- Job: counterweight at the tail of a wheeled forging manipulator that holds a 2.5 t billet far ahead of its front axle.
- Three identical pieces hang one behind another on the vertical tail plate. Together they must weigh at least 2,500 kg and be no more than 300 mm deep.
- Datum: the floor, and the tail plate's vertical centre line.
- The tail plate is 2,270 wide and starts 90 above the floor. The deck above it ends at 670.
- Six M24 bolts pass through all three pieces into the tail plate, at 0 and 900 to each side, 200 and 510 above the floor.
- A small guard is welded to the top edge of the middle piece, at 670.
- The lower corners swing close to the floor and to people when the machine turns.
- Indoor forge: scale and knocks.
- 18 a year.

The weight has to sit inside the machine's own outline, so the slab takes the full 2,270 width and the height from 90 to 670. At 90 thick it weighs 1.31 m² x 0.09 x 7,850 = 926 kg. Three make 2,777 kg in 270 of depth.

Mild steel S235 plate does the job, because only mass counts and the guard can be welded straight to it. Profile cutting needs no pattern, which a cast weight would need for just 18 pieces a year.

The bottom corners have a radius of 80 and the top ones 30, since they swing past people and obstacles. Six clearance holes of 26 take the M24 bolts. The outer edges are broken by 0.5 before painting.

The slab's 926 kg must hang upright against the tail plate until the bolts are in, and a plain slab would have nothing to lift it by. So its top edge has two M24 threads for lifting eyes, 45 deep, midway through the thickness and 300 to each side of the centre line. Each eye bears half the weight, 463 kg; an M24 eye may carry 1,800 straight up.

CAD program (build123d, mm):

```python
"""Ballast slab."""

from math import acos, degrees, pi
from build123d import *

EDGE_BREAK = 0.5
CLEAR = {3: 3.4, 5: 5.5, 6: 6.6, 8: 9, 10: 11, 12: 13.5, 16: 17.5, 20: 22, 24: 26, 30: 33}
LEFT_OUT = -1280
RIGHT_OUT = 990
DECK_Z = 630
BELLY_Z = 90
SKIN_T = 10
REAR_DECK_T = 50
WALL_Z = DECK_Z - SKIN_T
REAR_Z = WALL_Z + REAR_DECK_T
FULL_W = RIGHT_OUT - LEFT_OUT
BALLAST_T = 90
BALLAST_BOLTS = [(x, z) for x in (-900, 0, 900) for z in (200, 510)]
EYE_D, EYE_PITCH, EYE_DEPTH, EYE_X = 24, 3, 45, 300  # threads for lifting eyes
LOW = (Align.CENTER, Align.CENTER, Align.MIN)


def outline(*corners):
    """A sketch whose edge runs anticlockwise round circles (x, y, r): no r is a sharp corner, a negative r a hollow."""
    circles = [(Vector(c[0], c[1]), c[2] if len(c) > 2 else 0) for c in corners]
    runs = []
    for (a, ra), (b, rb) in zip(circles, circles[1:] + circles[:1]):
        out = (b - a).normalized().rotate(Axis.Z, -degrees(acos((ra - rb) / (b - a).length)))
        runs.append((a + out * ra, b + out * rb))
    with BuildSketch() as sketch:
        with BuildLine():
            for (start, end), (onward, _), (_, r) in zip(runs, runs[1:] + runs[:1], circles[1:] + circles[:1]):
                Line(start, end)
                if r:
                    TangentArc(end, onward, tangent=end - start)
        make_face()
    return sketch.sketch


def holes(d, *places):
    """Holes along z, right through the piece that is being built."""
    with Locations(*places or [(0, 0)]):
        Hole(d / 2)


def blind_threads(d, pitch, depth, *places):
    """Tapped holes that go along z from each place, with the tap drill's run-out and point."""
    core, floor = d - pitch, depth + 3 * pitch
    with Locations(*places):
        Cylinder(d / 2, depth, align=LOW, mode=Mode.SUBTRACT)
        Cylinder(core / 2, floor, align=LOW, mode=Mode.SUBTRACT)
        with Locations((0, 0, floor)):
            Cone(core / 2, 0, 0.3 * core, align=LOW, mode=Mode.SUBTRACT)


def cut_edges(face, over=CLEAR[24]):
    """The outline of a plate's face, and its openings over this diameter."""
    return [face.outer_wire(), *[w for w in face.inner_wires() if w.length > pi * over]]


def plate_edges(plate, *over):
    return [e for face in plate.faces().filter_by(Plane.XY).sort_by(SortBy.AREA)[-2:] for wire in cut_edges(face, *over) for e in wire.edges()]


def deburred(make, edges=plate_edges):
    """Breaks the cut edges of a piece on both its sides; its blank is the piece as cut."""
    def finished():
        with BuildPart() as piece:
            add(make())
            chamfer(edges(piece), EDGE_BREAK)
        return piece.part

    finished.blank = make
    return finished


@deburred
def make_ballast_slab():
    with BuildPart() as ballast:
        extrude(outline((-FULL_W / 2 + 80, BELLY_Z + 80, 80), (FULL_W / 2 - 80, BELLY_Z + 80, 80), (FULL_W / 2 - 30, REAR_Z - 30, 30), (-FULL_W / 2 + 30, REAR_Z - 30, 30)), BALLAST_T)
        holes(CLEAR[24], *BALLAST_BOLTS)
        # the slab hangs upright from its top edge while it is bolted on
        blind_threads(EYE_D, EYE_PITCH, EYE_DEPTH, *[Location((x, REAR_Z, BALLAST_T / 2), (90, 0, 0)) for x in (-EYE_X, EYE_X)])
    return ballast.part


result = make_ballast_slab()
```
